A 24 V three-phase motor inside a conveyor roller needs the iron that carries its six coils, each 26 turns of 0.65 mm wire laid in place by a needle. The core is bonded into a 41.5 mm housing bore round a four-pole magnet 19 mm in diameter and 37 mm long; measured from the magnet's gearbox end, the last 7 mm must stay outside the iron for the Hall sensors, and at each end an insulator locates by three 1.4 mm pegs, 2 mm long, on a 38.8 mm circle in line with coil centres. It should give about 0.04 N m an ampere and 0.22 N m at the peak, run at up to 5,000 rpm and creep without jerking, and 50,000 motors are built a year.

The field in the iron alternates at 5,000 / 60 x 2 = 167 Hz, so the core is a stack of insulated 0.5 mm sheets, stamped and interlocked in the die. Sixty sheets make 30 mm, which is the magnet's length less the 7 mm for the sensors.

The 20 mm bore leaves a 0.5 mm air gap. Each tooth is 6 mm wide. Its flux splits two ways behind it, so a 3 mm yoke is enough. The peg notches are cut behind the tooth centres, where the flux parts.

The slot mouths are 2 mm wide to let the winding needle through, but the magnet's poles catch on them. Two notches in each tooth face, 2 mm wide and 0.8 mm deep, sit 10 degrees either side of centre. With the mouths they make an opening every 20 degrees, so the pulls are smaller and closer together.

The outside is 41.45 mm, which leaves 0.05 mm for the bond.

The model, in build123d:

```python
"""Stator core."""

from build123d import *

GLUE = 0.05  # play of a bonded seat
CORE_SEAT = 41.5
CORE_L = 30
CORE_BORE = 20
SLOTS, SLOT_OD, SLOT_ID, SLOT_MOUTH, TOOTH_W = 6, 35.5, 22.6, 2, 6
NOTCH_D, NOTCH_DEPTH, NOTCH_ANGLE = 2, 0.8, 10  # two in each tooth's face cancel most of the mouths' cogging
PEG_D = 1.6
PEG_CIRCLE = 38.8
CUT = Mode.SUBTRACT
FROM_AXIS = (Align.MIN, Align.CENTER)


def lamination(outside, lap=0):
    """The stator's outline; the insulators lap over the edges of its slots."""
    with BuildSketch() as outline:
        Circle(outside / 2)
        Circle(SLOT_OD / 2 - lap, mode=CUT)
        RegularPolygon(SLOT_ID / 2 + lap, SLOTS, major_radius=False, rotation=180 / SLOTS)
        with PolarLocations(0, SLOTS):
            Rectangle(SLOT_OD / 2, TOOTH_W + 2 * lap, align=FROM_AXIS)
        Circle(CORE_BORE / 2 + lap, mode=CUT)
        with PolarLocations(SLOT_ID / 2, SLOTS, 180 / SLOTS):
            Rectangle(TOOTH_W, SLOT_MOUTH, mode=CUT)
    return outline.sketch


with BuildPart() as core:
    extrude(lamination(CORE_SEAT - GLUE), CORE_L)
    with BuildSketch():
        with PolarLocations(CORE_SEAT / 2, SLOTS):
            SlotCenterToCenter(CORE_SEAT - PEG_CIRCLE, PEG_D)
        for angle in (-NOTCH_ANGLE, NOTCH_ANGLE):
            with PolarLocations((CORE_BORE - NOTCH_D) / 2 + NOTCH_DEPTH, SLOTS, angle):
                Circle(NOTCH_D / 2)
    extrude(amount=CORE_L, mode=CUT)

result = core.part
```
